Each toy rover has two axles, so 200,000 a year, and one design should serve both places; the front one has free room round its middle. Measured from the axle's middle, a wheel is pressed on at either end, its ribbed 1.5 mm hole running from 17.9 to 21.5 mm, and the axle turns in plastic bearings of 1.62 mm bore that end 10.5 mm out at the rear. The rear one also drives: a plastic gear with a 1.75 mm bore, 4.5 mm long, is pressed on over one end until its hub stops 0.5 mm beyond the middle, and must pass on 2.4 mN m, between housing faces 1.2 mm beyond the middle and 4.1 mm before it; a hand on the rover loads each wheel with 10 N at 22 mm.

With 10 N at 11.5 mm outside the bearing, a 1.5 mm shaft sees 115 N mm / 0.33 mm³ = 350 MPa. That calls for hard-drawn steel, here C45 with nickel plating. At 1.2 mm it would see 680 MPa and bend.

The gear must pass over an end freely and then grip, so its seat is thicker: 1.8 mm, knurled, in a 1.75 mm bore. A collar of 2.4 mm diameter and 0.6 mm length stops the hub where the brief wants it. Collar and gear leave 0.1 mm to the housing on either side, so they also locate the axle endwise.

These steps suit cold heading. The wire is as thick as the seat. Dies draw both ends down to 1.5 mm and then upset the collar, with nothing cut away. The ends are knurled for the wheels. At 43 mm the axle reaches the floors of both wheels' holes. In front, the seat and collar simply turn in free space.

The part in build123d (millimetres):

```python
"""Axle."""

from math import radians, tan
from build123d import *

DRAFT = 1.0
LEAD_IN = 0.3
AXLE_D = 1.5
AXLE_LENGTH = 43
AXLE_SEAT_D, AXLE_COLLAR_D, AXLE_COLLAR = 1.8, 2.4, 0.6  # the output gear's seat, and the collar that it is pressed up to
OUTPUT_DEPTH = 4.9
FACE = 1.5
OUTPUT_HUB = 3
SPLIT_Y = 2.4


def figure(plane, points, radius=0):
    """A polygon on a plane, with rounded corners if a radius is given."""
    with BuildSketch(plane) as sketch:
        Polygon(*points, align=None)
        if radius:
            fillet(sketch.vertices(), radius)
    return sketch.sketch


def turned(profile, at=(0, 0)):
    """A profile (radius, height), revolved about an upright axis."""
    with BuildPart() as part:
        revolve(figure(Plane(origin=(*at[:2], 0), x_dir=(1, 0, 0), z_dir=(0, -1, 0)), profile), Axis((*at[:2], 0), (0, 0, 1)))
    return part.part


def post(at, d, tip, root, draft=DRAFT):
    """A round post with diameter d at its tip, which widens toward its root."""
    return turned([(0, tip), (d / 2, tip), (d / 2 + abs(root - tip) * tan(radians(draft)), root), (0, root)], at)


def peg(at, d, root, tip, lead=LEAD_IN):
    """A straight peg with a lead-in."""
    outward = lead if tip > root else -lead
    return turned([(0, root), (d / 2, root), (d / 2, tip - outward), (d / 2 - lead * 0.7, tip), (0, tip)], at)


def rod(d, length):
    with BuildPart() as part:
        Cylinder(d / 2, length)
        chamfer(part.edges().filter_by(GeomType.CIRCLE), d / 6)
    return part.part


def axle_steps():
    """Along an axle from its middle: the two faces of its collar, and the end of the gear's seat."""
    shoulder = OUTPUT_DEPTH - OUTPUT_HUB - SPLIT_Y
    return shoulder - AXLE_COLLAR, shoulder, shoulder + OUTPUT_HUB + FACE - LEAD_IN


# Knurled at both ends for the wheels, and on the seat of the output gear, which passes over the ends freely; knurls drawn plain
back, shoulder, end = axle_steps()
with BuildPart() as axle:
    add(rod(AXLE_D, AXLE_LENGTH))
    add(post((0, 0), AXLE_COLLAR_D, back, shoulder, 0))
    add(peg((0, 0), AXLE_SEAT_D, shoulder, end, (AXLE_SEAT_D - AXLE_D) / 1.4))

result = axle.part
```
